This rail carries sixteen suction cups in a row and shares air among them. Datum: centre of its robot-side face; x across, y along, mm.
- Cups: sprung holders, M8 × 0.75 thread 5 long, 11 mm hexagon, screwed in from the mould side at x = 0, y = ±56 to ±196 in steps of 20.
- Robot side: lid 27 × 422, M3 at x = ±8.25, y = ±31, ±114, ±153, ±206. Vacuum is drawn through it at y = 0 (G3/8), and blow-off air enters at y = 26 (M5). Seal: O-ring 260 × 1.5.
- Frame on the same side: M3 × 10 screws from the mould side at (±17.25; ±66, ±106, ±186), gripping 4.5; 3 mm dowels at ±(17.25, 146).
- Sensor plates on both sides, 42 apart: M3 at y = ±52, ±126, ±200, 7 behind the datum face.
- 0.6 bar vacuum, 100 l/min; must hold with four cups open. 1 bar to blow off, with the vacuum shut. 175 N along the cups, which the frame carries within y = ±56.
- Ten a year.

The depth adds up from the air path: a 5 mm gallery, a 1.6 mm web and a 7.4 mm port make 14 mm. The web carries a 1 mm restrictor for each cup. An open cup then leaks about 7.5 l/min, so four take 30 of the 100 l/min.

The gallery is 6 mm wide and opens to 14 mm under the main port. The seal groove runs round both, 2 mm wide and 1.2 mm deep, which squeezes the cord by a fifth.

On the mould side I cut the edges back to a 23 mm spine on a 5.5 mm flange. That saves weight and lets the M3 × 10 frame screws grip the required 4.5 mm. Full-width lugs remain only where the sensor plates screw on.

Beside a port, 15 × 14 mm of spine is left. Half the load at 70 mm gives 12.5 MPa. The rail is milled from 6061-T6 and anodised.

CAD program (CadQuery, mm):

```python
"""Vacuum rail."""

import cadquery as cq

SIDES = (-1, 1)
EDGE = 0.4  # edge break and lead-in
CORNER_R = 1  # upright corners of the rail
SEAT_LEAD = 0.3  # lead-in of the dowel holes
CLEARANCE = {3: 3.4, 4: 4.5, 5: 5.5, 6: 6.6}
PITCH = {3: 0.5, 4: 0.7, 5: 0.8, 6: 1.0}
RAIL_W = 42
DOWEL_PRESS = 0.02
GAUGE = 16.5  # between the screws of a pair
LID_ROWS = (-206, -153, -114, -31, 31, 114, 153, 206)
RAIL_L, RAIL_T = 424, 14
STATION_PITCH, FIRST_STATION, PER_QUARTER = 20, 196, 8
UPPER_ROWS = [FIRST_STATION - k * STATION_PITCH for k in range(PER_QUARTER)]
STATION_ROWS = UPPER_ROWS + [-row for row in reversed(UPPER_ROWS)]
GALLERY_W, GALLERY_DEPTH, GALLERY_MOUTH = 6, 5, 14
RESTRICTOR_D = 1  # one to each cup: an open cup leaks 7.5 l/min, so the others keep their vacuum and their blow-off
SEAT_THREAD, SEAT_DRILL = 6.2, 7.4  # depths of a cup holder's port
GROOVE_W, GROOVE_DEPTH = 2, 1.2  # the cord is squeezed by a fifth and fills three quarters of the groove
GROOVE_X, GROOVE_PORT_R, GROOVE_BLEND = 4.8, 10.3, 6  # its middle line: beside the gallery, round the port, and between the two
SPINE_W, FLANGE_T, REBATE_R = 23, 5.5, 4.5
REBATES = [(-195, -131), (-121, -57), (-47, 47), (57, 121), (131, 195)]
FIXING_X = 17.25
FIXING_ROWS = (-186, -106, -66, 66, 106, 186)
RAIL_DOWEL_D = 3
RAIL_DOWEL_ROW = 146
BODY_THREAD_D = 8
BODY_PITCH = 0.75
CHEEK_ROWS, CHEEK_THREAD = (-200, -126, -52, 52, 126, 200), 7


def pairs(*rows):
    """The two holes of each row on a lid."""
    return [(s * GAUGE / 2, row) for row in rows for s in SIDES]


FIXINGS = [(s * FIXING_X, row) for row in FIXING_ROWS for s in SIDES]
RAIL_DOWELS = [(s * FIXING_X, s * RAIL_DOWEL_ROW) for s in SIDES]
LID_SCREWS = pairs(*LID_ROWS)


def drilled_depth(size, thread):
    return thread + 1.5 * PITCH[size]


def channel(width, port_r, depth):
    """A slot along the stations with a round port in the middle, down from z = 0."""
    port = cq.Workplane("XY").circle(port_r).extrude(-depth)
    return (
        cq.Workplane("XY")
        .slot2D(2 * FIRST_STATION + width, width, 90)
        .extrude(-depth)
        .union(port)
    )


def groove_core(out=0):
    """What the seal's middle line encloses, or a line so far outside it."""
    port_r = GROOVE_PORT_R + out
    return (
        channel(2 * (GROOVE_X + out), port_r, GROOVE_DEPTH)
        .edges("|Z")
        .filter(lambda e: 1 < abs(e.Center().y) < port_r)
        .fillet(GROOVE_BLEND - out)
    )


STATION_PLACES = [(0, row) for row in STATION_ROWS]

# outline, less the rebates on the mould side
rail = (
    cq.Workplane("XY")
    .rect(RAIL_W, RAIL_L)
    .extrude(-RAIL_T)
    .edges("|Z")
    .fillet(CORNER_R)
)
for start, end in REBATES:
    rebate = (
        cq.Workplane("XY", origin=(0, 0, -RAIL_T))
        .pushPoints([(s * (SPINE_W + RAIL_W) / 2, (start + end) / 2) for s in SIDES])
        .rect(RAIL_W, end - start)
        .extrude(RAIL_T - FLANGE_T)
        .edges("|Z")
        .fillet(REBATE_R)
    )
    rail = rail.cut(rebate)
rail = rail.faces("<Z or >Z").edges().chamfer(EDGE)

# seal groove and gallery
rail = rail.cut(groove_core(GROOVE_W / 2).cut(groove_core(-GROOVE_W / 2)))
rail = rail.cut(channel(GALLERY_W, GALLERY_MOUTH / 2, GALLERY_DEPTH))

# cup holders' ports, from the underside
underside = cq.Workplane(cq.Plane(origin=(0, 0, -RAIL_T), xDir=(1, 0, 0), normal=(0, 0, -1)))
rail = (
    rail.copyWorkplane(underside)
    .pushPoints(STATION_PLACES)
    .hole(BODY_THREAD_D, SEAT_THREAD)
    .pushPoints(STATION_PLACES)
    .hole(BODY_THREAD_D - BODY_PITCH, SEAT_DRILL)
    .pushPoints(STATION_PLACES)
    .hole(RESTRICTOR_D, RAIL_T)
)

# lid screws, fixings and dowels, from the top
rail = (
    rail.copyWorkplane(cq.Workplane("XY"))
    .pushPoints(LID_SCREWS)
    .hole(3)
    .pushPoints(FIXINGS)
    .hole(CLEARANCE[3])
    .pushPoints(RAIL_DOWELS)
    .cskHole(RAIL_DOWEL_D - DOWEL_PRESS, RAIL_DOWEL_D + 2 * SEAT_LEAD, 90)
)

# blind threads in the cheeks
cheek_places = [(row, 0) for row in CHEEK_ROWS]
for s in SIDES:
    cheek = cq.Workplane(cq.Plane(origin=(s * RAIL_W / 2, 0, -RAIL_T / 2), xDir=(0, 1, 0), normal=(s, 0, 0)))
    rail = (
        rail.copyWorkplane(cheek)
        .pushPoints(cheek_places)
        .hole(3, CHEEK_THREAD)
        .pushPoints(cheek_places)
        .hole(3 - PITCH[3], drilled_depth(3, CHEEK_THREAD))
    )

result = rail
```
